The floor part of a robot's mains charging dock, 1,000,000 a year, carries a 126 × 49 mm tower on its top at z 13 and must fit within 150 × 150 mm. From the tower's middle on the floor, x toward the wall: the docked robot's nose stops at x −25 with its edge at z 14.5, its belly runs at z 10 beyond x −53, and its 45 mm caster stays on the floor at x −71. Two 8 mm wide charging springs fix at (−31, ±38), under faces at z 4.5, and rise at x −73; their tails press up under the base at x −94, and their leads come down at (−15, ±32). A 17 mm wide mains inlet, round-topped at z 24.5, lies at x 1, y −59 to −44, and takes 40 N of plug force, with its cover fixed at (−14, −45) and (16, −45), z 6. A 130 g supply fixes at (−6, ±28), z 18, a circuit board at (15, ±31.5), z 82, and a 5.5 mm cord passes underneath.

Mains parts sit on it, so the base is moulded in flame-rated ABS, as a hollow shell with a 2 mm skin.

A tongue 106 mm wide at its end runs out to x −99, 6 mm high at its tip and 13 mm at the tower. Where the belly reaches its low level, at x −53, the tongue is about 9.4 mm high, so the robot passes over without climbing. A notch 50 mm wide leaves the caster on the floor with 2.5 mm a side.

Windows 9.2 mm wide let the charging springs rise through the tongue, which keeps their fixed ends covered. Ribs before and behind the inlet take the plug's force: two, about 1.5 × 10 mm each, see 40/30 = 1.3 MPa in shear.

Tall cored pillars carry the board at z 82, and screws pass up through them, so the same pair can close the tower. A low rim locates the tower's wall, and notches in the edges let the spare cord through.

The model, in CadQuery:

```python
"""Dock base."""

from math import acos, atan2, cos, degrees, dist, radians, sin, tan
import cadquery as cq

SKIN = 2
DRAFT = 1
RIB_DRAFT = 0.6
LAND = 2.7  # a moulded seat is straight over its land only
LEAD_IN = 0.4
BIG, SMALL = 2.9, 2.2  # ST2.9 and ST2.2
PILOT = {BIG: 2.3, SMALL: 1.7}
CLEAR = {BIG: 3.3, SMALL: 2.6}
BOSS = {BIG: 6, SMALL: 5}
SIDES = (1, -1)  # left, right
DOCK_L = 126
DOCK_D = 49
DOCK_BASE_Z = 13
RAMP_X, RAMP_W, RAMP_Z, RAMP_KNEE, CASTER_NOTCH = -99, 106, (6, 8.4), -27, 25  # the ramp's tip and width, its height at nose and middle, where it meets the top, and half the notch's width
DOCK_PILLARS = [(15, 31.5), (15, -31.5)]
DOCK_BOARD_Z = 82
INLET_X, INLET_Y, INLET_Z, INLET_W = 1, (4 - DOCK_L / 2, 19 - DOCK_L / 2), 16, 17
TERMINAL_ROOM, INLET_SCREWS, INLET_BOSS_Z = 9, [(-14, -45), (16, -45)], 6
CONTACT_Y, CONTACT_X, CONTACT_Z, CONTACT_T, CONTACT_W = 38, -27, 4, 0.5, 8
CONTACT_HOLE = 4
CORD_D, CORD_NOTCH = 5.5, (-76, -55)
DOCK_LEADS = [(-15, 32), (-15, -32)]
SUPPLY_LUGS = [(-6, 28), (-6, -28)]
FAR = 400


def polar(r, angle, at=(0, 0)):
    return at[0] + r * cos(radians(angle)), at[1] + r * sin(radians(angle))


def level(z):
    return cq.Workplane("XY", origin=(0, 0, z))


def oblong(x0, x1, y0, y1, r, z0, z1, lean):
    """A block with rounded corners that has this outline at z0 and leans inward toward z1."""
    outline = cq.Sketch().rect(x1 - x0, y1 - y0).vertices().fillet(r)
    return (
        cq.Workplane("XY", origin=((x0 + x1) / 2, (y0 + y1) / 2, z0))
        .placeSketch(outline)
        .extrude(z1 - z0, taper=lean)
    )


def posts(points, d, z0, z1):
    """Round posts from z0, d across at their tip z1."""
    height = abs(z1 - z0)
    post = cq.Solid.makeCone(
        d / 2 + height * tan(radians(RIB_DRAFT)), d / 2, height,
        cq.Vector(0, 0, z0), cq.Vector(0, 0, 1 if z1 > z0 else -1),
    )
    return cq.Workplane("XY").pushPoints(points).eachpoint(lambda loc: post.moved(loc))


def seats(points, d, z0, z1):
    """Holes with a lead-in at their mouth z0, drafted down to a straight land."""
    way = 1 if z1 > z0 else -1
    r = d / 2 + (abs(z1 - z0) - LEAD_IN - LAND) * tan(radians(RIB_DRAFT))
    seat = (
        cq.Workplane("XZ")
        .polyline([
            (0, z0), (r + LEAD_IN, z0), (r, z0 + way * LEAD_IN),
            (d / 2, z1 - way * LAND), (d / 2, z1), (0, z1),
        ])
        .close()
        .revolve(360, (0, 0, 0), (0, 1, 0))
        .val()
    )
    return cq.Workplane("XY").pushPoints(points).eachpoint(lambda loc: seat.moved(loc))


def bosses(part, points, screw, root, tip, depth):
    """Bosses for thread-forming screws."""
    way = 1 if tip > root else -1
    return (
        part.union(posts(points, BOSS[screw], root, tip))
        .cut(seats(points, PILOT[screw], tip, tip - way * depth))
    )


def inlet_arch(grow, y0, y1):
    r = INLET_W / 2 + grow
    return (
        cq.Workplane("XZ", origin=(0, y0, 0))
        .moveTo(INLET_X - r - 0.3, -1)
        .lineTo(INLET_X + r + 0.3, -1)
        .lineTo(INLET_X + r, INLET_Z)
        .threePointArc((INLET_X, INLET_Z + r), (INLET_X - r, INLET_Z))
        .close()
        .extrude(y0 - y1)
    )


run = (DOCK_L - DOCK_D) / 2
nose = (RAMP_X + 10, RAMP_W / 2 - 10)


def body(t):
    # a band drawn tight round the tower's ends and the corners of the nose
    big, small = DOCK_D / 2 + 0.6 - t, 10 - t
    hub = (0, run)
    way = degrees(atan2(nose[1] - run, nose[0]) - acos((big - small) / dist(hub, nose)))
    hub_r, nose_r = (0, -run), (nose[0], -nose[1])
    outline = (
        cq.Workplane("XY")
        .moveTo(big, -run)
        .lineTo(big, run)
        .threePointArc(polar(big, way / 2, hub), polar(big, way, hub))
        .lineTo(*polar(small, way, nose))
        .threePointArc(polar(small, (way + 180) / 2, nose), polar(small, 180, nose))
        .lineTo(*polar(small, 180, nose_r))
        .threePointArc(polar(small, -(way + 180) / 2, nose_r), polar(small, -way, nose_r))
        .lineTo(*polar(big, -way, hub_r))
        .threePointArc(polar(big, -way / 2, hub_r), (big, -run))
        .close()
    )
    crown = ((RAMP_X + RAMP_KNEE) / 2, RAMP_Z[1] - t)
    slope = (
        cq.Workplane("XZ")
        .moveTo(RAMP_X - 1, -1)
        .lineTo(FAR, -1)
        .lineTo(FAR, DOCK_BASE_Z - t)
        .lineTo(RAMP_KNEE, DOCK_BASE_Z - t)
        .threePointArc(crown, (RAMP_X - 1, RAMP_Z[0] - t))
        .close()
        .extrude(FAR, both=True)
    )
    notch = oblong(
        RAMP_X - 20 - t, RAMP_KNEE - 20 + t, -CASTER_NOTCH - t, CASTER_NOTCH + t,
        15 + t, -1, DOCK_BASE_Z + 1, -DRAFT,
    )
    return outline.extrude(DOCK_BASE_Z + 1, taper=DRAFT).intersect(slope).cut(notch)


base = body(0)

# locates the tower's wall
lip = (
    level(DOCK_BASE_Z)
    .slot2D(DOCK_L - 2 * (SKIN - 0.1), DOCK_D - 2 * (SKIN - 0.1), 90)
    .slot2D(DOCK_L - 2 * (SKIN + 1.4), DOCK_D - 2 * (SKIN + 1.4), 90)
    .extrude(2.5)
)
base = base.union(lip)

tower = level(0.5).slot2D(DOCK_L + 1, DOCK_D + 1, 90).extrude(34.5, taper=DRAFT)
base = base.union(inlet_arch(SKIN - 0.1, -DOCK_L / 2 - 1, INLET_Y[1] + 2).intersect(tower))
base = base.cut(body(SKIN))
base = base.cut(inlet_arch(0, -DOCK_L, INLET_Y[1] + 2.5))
base = base.cut(
    level(DOCK_BASE_Z - SKIN)
    .center(INLET_X, INLET_Y[1] + TERMINAL_ROOM / 2)
    .rect(10, TERMINAL_ROOM)
    .extrude(SKIN)
)
base = bosses(base, INLET_SCREWS, SMALL, DOCK_BASE_Z - SKIN, INLET_BOSS_Z, 5.6)

# ribs before and behind the inlet take the plug's push and pull
jambs = (
    level(INLET_Z + 6)
    .pushPoints([
        (INLET_X + s * (INLET_W / 2 + 0.2), y)
        for s in SIDES
        for y in (INLET_Y[0] - 0.85, INLET_Y[1] + 0.85)
    ])
    .rect(3, 1.6)
    .extrude(DOCK_BASE_Z - SKIN - INLET_Z - 6, taper=RIB_DRAFT)
)
base = base.union(inlet_arch(0.5, -DOCK_L, 0).intersect(jambs))

# the spare cord passes under the base
base = base.cut(
    level(0)
    .center(sum(CORD_NOTCH) / 2, -RAMP_W / 2 - 1)
    .rect(CORD_NOTCH[1] - CORD_NOTCH[0], 8)
    .extrude(CORD_D + 0.5, taper=DRAFT)
)
base = base.cut(level(0).center(DOCK_D / 2, -2).rect(6, 12).extrude(CORD_D + 0.5, taper=DRAFT))

# pillars, bosses and windows for the contacts
base = base.union(posts(DOCK_PILLARS, 9.6, DOCK_BASE_Z, DOCK_BOARD_Z))
base = base.cut(posts(DOCK_PILLARS, 6.2, DOCK_BASE_Z - SKIN, DOCK_BOARD_Z - SKIN))
base = base.cut(
    level(DOCK_BASE_Z)
    .pushPoints(DOCK_PILLARS)
    .circle(CLEAR[BIG] / 2)
    .extrude(DOCK_BOARD_Z - DOCK_BASE_Z)
)
base = bosses(base, SUPPLY_LUGS, SMALL, DOCK_BASE_Z, DOCK_BASE_Z + 5, 6)
base = bosses(
    base, [(CONTACT_X - CONTACT_HOLE, s * CONTACT_Y) for s in SIDES],
    SMALL, DOCK_BASE_Z - SKIN, CONTACT_Z + CONTACT_T, 6.5,
)
for s in SIDES:
    base = base.cut(oblong(
        -92.5, -56, s * CONTACT_Y - CONTACT_W / 2 - 0.6, s * CONTACT_Y + CONTACT_W / 2 + 0.6,
        0.8, DOCK_BASE_Z, 0, -DRAFT,
    ))
base = base.cut(level(DOCK_BASE_Z - SKIN).pushPoints(DOCK_LEADS).circle(2).extrude(SKIN))

result = base
```
